Under each axle of a delivery robot a pair of these cross plates carries the wishbones and spring struts of both wheels; four alike go into a robot, 1,600 a year. From the centreline and the underside of the 240 mm wide sheet pan they are fixed to, the 8 mm wishbone pins lie at ±121.6 mm, 16.6 and 96.6 mm down, and the 10 mm strut pins at ±135.7 mm, 61.3 mm up; 4 mm bracing plates cross at ±108 mm, filling the first 14 mm under the pan, and at one plate a steering crank passes 15 to 21 mm under the pan and must be stopped at 22 degrees, when its flank lies 27 mm off the centreline. A strut can push with 2.5 kN on the pair, and a kerb puts 2.3 kN across the robot on a lower pin, in road spray.

All the pins run fore and aft, so a flat plate square to them takes the loads in its strong direction, while the bracing plates hold it fore and aft. I laser-cut it from 6 mm 5052-H32, which can be welded to the pan; the pin holes are reamed in line after welding.

Each side has a leg down to the lower pin and a horn up to the strut. The horn is 26.5 mm wide and lies against the pan's side all the way, so the strut's thrust enters the wall along the weld. Where the leg joins the bridge, a 35 mm radius eases the corner.

Slots 4.2 mm wide and 14 mm deep take the bracing plates. Beside an open slot, 2.3 kN × 83 mm on some 1,250 mm³ gives about 150 MPa, but 5052 yields at 65 to 90 MPa beside a weld: the plate alone misses, and a kerb would bend the leg for good. So the bracing plates must be welded into the slots over the full 14 mm, on both faces of this plate. Then some 60 mm of width works together, from the eased corner to the outer edge: 6 × 60² / 6 = 3,600 mm³, and 53 MPa. That must still be tested.

The notch in the middle is 54 mm wide and 27 mm deep: it passes the crank, and its sides are the stops. All four plates have it, so there is only one piece to stock.

The part in CadQuery (millimetres):

```python
"""Arch. A cross plate under an axle pan, drawn as seen from the front; it carries both wishbones and the strut of each side.

x runs across from the centreline and y up from the ground, with the pan's underside at y = 192; in the names below, Y is across and Z is up.
"""

from math import cos, radians, sin
import cadquery as cq

LEAD_IN = 0.5  # chamfer at the mouth of a seat or pin hole
PIN_D = 8
ARM_L = 74
DROOP = 12
OUTER_Y, OUTER_Z = 194, (80, 160)  # the wishbones' pins in the upright
INNER_Y = OUTER_Y - ARM_L * cos(radians(DROOP))
INNER_Z = tuple(z + ARM_L * sin(radians(DROOP)) for z in OUTER_Z)
STRUT_L = 110
STRUT_LEAN = 32
STRUT_TOP = (OUTER_Y - STRUT_L * sin(radians(STRUT_LEAN)), OUTER_Z[1] + STRUT_L * cos(radians(STRUT_LEAN)))
STRUT_PIN_D = 10
ARCH_T, ARCH_BRIDGE_Z, ARCH_EYE_R, ARCH_HAUNCH_R = 6, 150, 11, 35
ARCH_NOTCH_W, ARCH_NOTCH_Z, ARCH_NOTCH_R = 54, 165, 3  # its sides are the steering's stops
ARCH_PINS, ARCH_LEG_Y = [(INNER_Y, INNER_Z[0]), (INNER_Y, INNER_Z[1]), STRUT_TOP], 99
ARCH_BORES = list(zip(ARCH_PINS, (PIN_D, PIN_D, STRUT_PIN_D)))
STRINGER_Y = 108
STRINGER_T = 4
STRINGER_LAP_Z = 178
SLOT_PLAY = 0.2
PAN_W = 240
PAN_Z = 192


def corners_at(body, *points):
    return body.newObject([body.edges(cq.selectors.NearestToPointSelector((x, y, 0))).val() for x, y in points])


wall, edge, r = PAN_W / 2 + 0.2, INNER_Y + ARCH_EYE_R, ARCH_EYE_R
haunch = (ARCH_LEG_Y, ARCH_BRIDGE_Z)
bridge = [(wall, PAN_Z), (ARCH_NOTCH_W / 2, PAN_Z), (ARCH_NOTCH_W / 2, ARCH_NOTCH_Z), (0, ARCH_NOTCH_Z), (0, ARCH_BRIDGE_Z), haunch]
leg = [(ARCH_LEG_Y, INNER_Z[0] - r), (edge, INNER_Z[0] - r), (STRUT_TOP[0] + r, INNER_Z[1]), (STRUT_TOP[0] + r, STRUT_TOP[1] + r), (wall, STRUT_TOP[1] + r)]

half = cq.Workplane("XY").polyline(bridge + leg).close().extrude(ARCH_T / 2, both=True)
half = corners_at(half, *leg[:4]).fillet(r - 2)
half = corners_at(half, haunch).fillet(ARCH_HAUNCH_R)
half = corners_at(half, bridge[2]).fillet(ARCH_NOTCH_R)
slot = (
    cq.Workplane("XY")
    .center(STRINGER_Y, PAN_Z)
    .rect(STRINGER_T + SLOT_PLAY, 2 * (PAN_Z - STRINGER_LAP_Z))
    .extrude(ARCH_T, both=True)
)
arch = half.cut(slot).mirror("YZ", union=True)

for (y, z), diameter in ARCH_BORES:
    arch = (
        arch.faces(">Z")
        .workplane(origin=(0, 0, 0))
        .pushPoints([(y, z), (-y, z)])
        .cskHole(diameter, diameter + 2 * LEAD_IN, 90)
    )

result = arch
```
